Please draw the piece that closes the top of a robot's upper shoulder bearing. The bearing sits in a steel cartridge with a Ø86 flange, and a wave washer, 61.6 outside and 52.3 inside, lies on its outer ring. The washer needs a flat back level with the flange's top face, and pushes up with 120 N.

Six M4 screws on Ø77 pass through Ø5 holes in the cartridge, which is shifted sideways up to 0.5 mm before they are tightened; they clamp cartridge and part together on a casting. The turning journal, Ø35 with a circlip Ø41 outside, comes up through the middle and ends 1.2 mm above the flange's face. Indoors, under a cap. We build 600 robots a year, with one in each.

A flat ring does all of this, so it is cut by laser from 3 mm 5052-H32 sheet and tumbled to take off the burr.

The bore is Ø52. That is just under the washer's 52.3, so the washer is backed over its whole width, and it leaves 5.5 mm round the Ø41 circlip, which turns. The outside is Ø86, as on the cartridge's flange.

The six holes are 4.5 mm, closer to the screws than the cartridge's 5 mm ones. The ring thus bridges those wide holes and spreads the screw heads' pressure, while the cartridge under it can still shift. The washer's 120 N comes to 20 N a screw, so the thickness serves stiffness and not strength.

The model, in CadQuery:

```python
"""Bearing retainer. Backs the wave washer"""

import math
import cadquery as cq

METRIC = {  # pitch, tap drill, clearance hole, cap head across, key
    3: (0.5, 2.5, 3.4, 5.5, 2.5), 4: (0.7, 3.3, 4.5, 7, 3), 5: (0.8, 4.2, 5.5, 8.5, 4), 6: (1, 5, 6.6, 10, 5), 8: (1.25, 6.8, 9, 13, 6)}
RETAINER_D, RETAINER_BORE, RETAINER_CIRCLE, RETAINER_THICK = 86, 52, 77, 3


def bolt_circle(d, count, start=0.0, centre=(0, 0)):
    turns = [math.radians(start + 360 * k / count) for k in range(count)]
    return [(centre[0] + d / 2 * math.cos(a), centre[1] + d / 2 * math.sin(a)) for a in turns]


RETAINER_SCREWS = bolt_circle(RETAINER_CIRCLE, 6, 30)

result = (
    cq.Workplane("XY")
    .circle(RETAINER_D / 2)
    .circle(RETAINER_BORE / 2)
    .pushPoints(RETAINER_SCREWS)
    .circle(METRIC[4][2] / 2)
    .extrude(RETAINER_THICK)
)
```
